- This piece closes the top of a robot's pelvis and carries the turning torso.
- Datum: middle of the pelvis, on its flat top (z = 0); x sideways, y to the back.
- Below: a rib 8 mm wide along x = 0, back to y = 41, and two plastic blocks 24 mm wide at x = ±45, from y = −35 to −15.
- Above, on a vertical axis at y = 4: a servo horn, 22 mm across, face at z = 11.7, with eight M2 threads on a 16 mm circle and a boss 8 × 1.2 mm. Round the axis is a 25 × 32 × 4 bearing with its inner ring from z = 6.7 to 10.7.
- The torso turns above z = 7.2.
- Cranks sweep |x| = 36 to 54 behind y = −7; rods pass outside |x| = 28 behind y = 15.
- Servo wires rise 4 mm at x = ±18.5, y = −20.
- Load: 2.8 N m of torque and about 17 N of weight.
- One a year.

The deck has to bring the torso's weight into the pelvis without loading the servo. A spigot therefore carries the bearing's inner ring, and the horn only passes torque. The piece is printed flat in ABS with the spigot upright. The spigot is then milled to 25.06 mm for a press fit, because a raw print is not round enough.

The plate is 6.2 mm thick, which leaves 1 mm under the turning torso. A shoulder lifts the bearing 0.5 mm off the plate, so only the inner ring touches. Eight M2 screws come up through the spigot into the horn; 2.8 N m gives each 2.8 / 0.008 / 8 = 44 N of shear.

The outline follows its moving neighbours: wide in front for four M3 screws into the blocks, then 34 mm each side beside the cranks, and tapering to a tail with two screws into the rib. Two pockets underneath, 4.5 mm deep, let the servo wires out.

CAD program (build123d, mm):

```python
"""Deck. x and y are the brief's; its z = 0, the pelvis's flat top, lies at z = 17.8 (RX_HALF) here."""

import math
from build123d import *

X, Y, Z = Vector(1, 0, 0), Vector(0, 1, 0), Vector(0, 0, 1)
CUT = Mode.SUBTRACT
BOTH = (1, -1)
SUNK_HEAD = {2: 3.8, 2.5: 4.7, 3: 5.5, 6: 13.44}
SUNK_LAND = {2: 0.3, 2.5: 0.3, 3: 0.3, 6: 0}
HOLE_PLAY = 0.3
LEAD_IN = 0.3
PRESS = 0.06
BEARING = {  # bore, inner ring, outside, width
    "623": (3, 5.2, 10, 4), "683": (3, 4.3, 7, 3), "695": (5, 7.6, 13, 4), "6705": (25, 27.4, 32, 4),
    "6804": (20, 23.8, 32, 7), "F695": (5, 7.6, 13, 4), "MR117": (7, 8.2, 11, 2.5),
}
GAP = 0.5
RX_HALF = 17.8
RX_FLANGE = 14.5
RX_SOCKET = -20
HORN_FACE = 21
HORN_CIRCLE = 16
HORN_BOSS = 8
WAIST_Y, WAIST_SERVO_Z = 4, 50.5
RIB_T = 8
SPACER_W = 24
INNER_SERVO_X = RIB_T / 2 + RX_FLANGE
HIP_X = INNER_SERVO_X + RX_FLANGE + SPACER_W / 2
DECK_T = 6.2
DECK_TOP = RX_HALF + DECK_T
DECK_TAIL = 41
DECK_SINK = 0.4
PLUG_ROOM = 4.5
DECK_SCREWS = [(s * (HIP_X + x), -19) for s in BOTH for x in (-4, 4)] + [(0, 29), (0, 36)]


def spot(axis, at, u, v):
    """The point u, v on the plane across an axis: (y, z) across X, (x, z) across Y, (x, y) across Z."""
    return Vector(at, u, v) if axis.X else Vector(u, at, v) if axis.Y else Vector(u, v, at)


def outline(axis, at, corners):
    """A sketch through corners (u, v) or (u, v, radius)."""
    face = Face(Wire.make_polygon([spot(axis, at, *c[:2]) for c in corners]))
    for c in corners:
        if len(c) > 2:
            face = face.fillet_2d(c[2], [min(face.vertices(), key=lambda p: (Vector(p) - spot(axis, at, *c[:2])).length)])
    return face


def prism(axis, a, b, corners, mode=Mode.ADD):
    extrude(outline(axis, a, corners), amount=b - a, dir=axis, mode=mode)


def symmetric(half):
    """A whole outline from the half with u > 0."""
    return half + [(-c[0], *c[1:]) for c in reversed(half)]


def circle_of(count, d=HORN_CIRCLE, centre=(0, 0)):
    return [(centre[0] + d / 2 * math.cos(2 * math.pi * i / count), centre[1] + d / 2 * math.sin(2 * math.pi * i / count)) for i in range(count)]


def section(profile):
    """The sketch of a turned shape, from (radius, z)."""
    return outline(Y, 0, profile)


def bores(out, at, centres, profile):
    """Turned holes in the face that looks along out."""
    with Locations(*[Plane(spot(out, at, *c), z_dir=out) for c in centres]):
        add(Solid.revolve(section(profile), 360, Axis.Z), mode=CUT)


def holes(out, at, centres, d, depth):
    bores(out, at, centres, [(0, 0), (d / 2, 0), (d / 2, -depth), (0, -depth)])


def sunk_holes(out, at, centres, size, depth, above=0):
    head, r, land = SUNK_HEAD[size] / 2, (size + HOLE_PLAY) / 2, SUNK_LAND[size]
    top = max(above, 0.2)
    bores(out, at, centres, [(0, top), (head + 0.1, top), (head + 0.1, 0.1 - land), (r, r - head - land), (r, -depth), (0, -depth)])


WAIST_BEARING_Z = DECK_TOP + GAP

with BuildPart() as deck:
    prism(Z, RX_HALF, DECK_TOP, symmetric([(6, DECK_TAIL, 3), (20, 22), (34, 8, 4), (34, -10, 2), (60, -10, 3), (60, -25, 6)]))
    seat, face = (BEARING["6705"][0] + PRESS) / 2, WAIST_SERVO_Z - HORN_FACE
    revolve(outline(Y, WAIST_Y, [(0, DECK_TOP), (seat + 1, DECK_TOP), (seat + 1, WAIST_BEARING_Z), (seat, WAIST_BEARING_Z), (seat, face - LEAD_IN), (seat - LEAD_IN, face), (0, face)]), Axis((0, WAIST_Y, 0), Z))
    holes(Z, face, [(0, WAIST_Y)], HORN_BOSS + 0.2, 1.6)
    sunk_holes(-Z, RX_HALF + DECK_SINK, circle_of(8, centre=(0, WAIST_Y)), 2, face - RX_HALF, above=DECK_SINK)
    sunk_holes(Z, DECK_TOP, DECK_SCREWS, 3, DECK_T)
    for s in BOTH:  # room for the wires of the pitch servos' plugs
        near, far = s * (INNER_SERVO_X - 7), s * (INNER_SERVO_X + 7)
        prism(X, near, far, [(RX_SOCKET - 3, RX_HALF), (RX_SOCKET - 3, RX_HALF + PLUG_ROOM), (RX_SOCKET + 9, RX_HALF + PLUG_ROOM), (RX_SOCKET + 16, RX_HALF)], CUT)

result = deck.part
```
